Water tanks stand above live circuit boards in a household dock. If a port leaks, this part must catch the drops and send them where they do no harm. Datum: dock's back plane X 0, centre Y 0, floor Z 0.

- Leaks may fall from (−59, 39.5), (−59, −39.5), (−59, −79.5) and (−47, ±14).
- Boards to protect: X −61.4 to −10.6, Y 12 to 88; and X −57 to −7, Y −87 to 7, with a part X −46 to −22 reaching Y −98.
- Safe outlet: hose holes in the deck near X −34 to −21, Y 113 to 126.
- Supports: two posts at (−14, ±97), top at Z 232, with 2.45 mm pilot holes.
- Free room: Z 225 (over the mains inlet) to 245, X −66 (at the exhaust filter) to −5. Two posts of the tank well, at most 12.4 mm thick here, rise through it at (−56, ±100). Cables rise at Y −109, hoses from Y 110 on.
- Must be flame-retardant, since it hangs over mains parts.
- 400,000 a year.

A shallow tray on the two posts covers both boards. It runs from X −65 to −6.5, so its front edge lies 6 mm beyond the axes of the outermost ports, and from Y −104 to 108 in its rear part. The front part stops at Y ±91, nearly 3 mm clear of the tank well's posts.

The floor is 2 mm thick and the rim stands 4 mm above it. The rim is left out along the edge at Y 108, so a steady leak runs over there and falls beside the hose holes, which lead to the wet space below the deck. The floor itself is level, so a few drops simply stay and dry.

From a square edge the overflow would creep back along the tray's underside, over the live boards. A drip lip 3 mm deep under the edge at Y 108 makes it fall there. The lip ends at Z 229, inside the free room.

The drops land on the level deck where the holes only begin, 20 mm from the live board that ends at Y 88, and the tray can't stop them from spreading under that board. The deck's designer is therefore asked for a kerb 5 mm high at Y 96 to 98, from X −75 to −5, where the falling drops do not strike it. The overflow is safe only with that kerb.

Two 3.2 mm holes take the screws. In the bare floor only the screw heads would cover them, and standing water could seep through there and run down the posts, beside the live boards. So each hole runs up through a collar 8 mm across and as high as the rim, which holds the screw head 4 mm above the floor. The screws are 2.9 × 13 mm and go 13 − 6 = 7 mm into the posts; 9.5 mm screws would reach only 3.5 mm.

ABS V0 meets the flame requirement. The tray draws straight from an injection mould, with no slides.

The model, in OpenSCAD:

```openscad
// Drip shield. A roof between the tanks' ports and the mains parts; its open edge spills beside the hose holes.

$fn = 96;
eps = 0.01;

WALL = 2;
DRAFT = 0.6;
SHIELD_POSTS = [for (side = [1, -1]) [-14, side * 97]];
SHIELD_Z = 232;
CORNER = 3;

// How far a drafted wall leans in over a height
function lean(height) = height * tan(DRAFT);

// A rectangular block between two corners, narrowing from z0 down to z1
module block(low, high, z0, z1) {
    size = high - low;
    inner = size - 2 * lean(z0 - z1) * [1, 1];
    translate([(low.x + high.x) / 2, (low.y + high.y) / 2, z0])
        mirror([0, 0, 1])
            linear_extrude(height = z0 - z1, scale = [inner.x / size.x, inner.y / size.y])
                square(size, center = true);
}

// A rounded corner, narrowing from z0 down to z1
module corner(centre, z0, z1) {
    translate([centre.x, centre.y, z1])
        cylinder(h = z0 - z1, r1 = CORNER - lean(z0 - z1), r2 = CORNER);
}

// The shield's outline, moved in by inset and past the open edge
module plan(inset, z0, z1) {
    hull() {
        for (side = [1, -1])
            corner([inset - 65 + CORNER, side * (91 - inset - CORNER)], z0, z1);
        block([-40, inset - 91], [-20, 91 - inset], z0, z1);
    }
    hull() {
        for (x = [inset - 46 + CORNER, -6.5 - inset - CORNER])
            corner([x, inset - 104 + CORNER], z0, z1);
        block([inset - 46, 0], [-6.5 - inset, 108 + 2 * inset], z0, z1);
    }
}

difference() {
    union() {
        difference() {
            union() {
                plan(0, SHIELD_Z + 6, SHIELD_Z);
                block([-46, 106], [-6.5, 108], SHIELD_Z + 6, SHIELD_Z - 3);  // drip lip under the open edge
            }
            plan(1.8, SHIELD_Z + 6 + eps, SHIELD_Z + WALL);
        }
        // collars that keep standing water from the screws, of 2.9 x 13
        for (p = SHIELD_POSTS)
            translate([p.x, p.y, SHIELD_Z + 1])
                cylinder(h = 5, r1 = 8 / 2, r2 = 8 / 2 - lean(5));
    }
    for (p = SHIELD_POSTS)
        translate([p.x, p.y, SHIELD_Z - eps])
            cylinder(h = 6 + 2 * eps, d = 3.2);
}
```
